Two arched rails guide finished paper pads out of a crumpler, and an upright stands on each. This bar ties the uprights together and serves as the handle by which the whole guide is lifted. Counting from the outer face of the left upright, the uprights fill 0 to 10 and 328 to 338 mm. Each has an 8.05 mm bore with a clamping screw from above. Lifting takes up to 50 N at the middle of one bar. Some weight is welcome, since it helps to keep the guide down on the pads. Hands pass the ends, so nothing should stick out. Two a year are needed.

Steel suits a handle that should also weigh something. An 8 mm bar of this length has a mass of 0.13 kg, about three times that of an aluminium one. Ground C45 rod slips into the 8.05 mm bores without machining.

Lifting with 50 N at the middle of a 328 mm span gives 4.1 N m. On 50 mm³ that is 82 MPa, and the bar bends 0.9 mm at most, which a hand will hardly notice.

The length is 338 mm, flush with both outer faces, and each end has a 0.8 mm chamfer. The clamping screws bear on the plain round surface, so the uprights can be squared up before they are tightened.

CAD program (CadQuery, mm):

```python
"""Crossbar."""

import cadquery as cq

WIRE = 8
LEAD_IN = 0.4
MIDDLE = -12  # of the paper path

d, left, right = WIRE, MIDDLE - 169, MIDDLE + 169

result = (
    cq.Workplane("XY")
    .circle(d / 2)
    .extrude(right - left)
    .edges("%CIRCLE")
    .chamfer(2 * LEAD_IN)
)
```
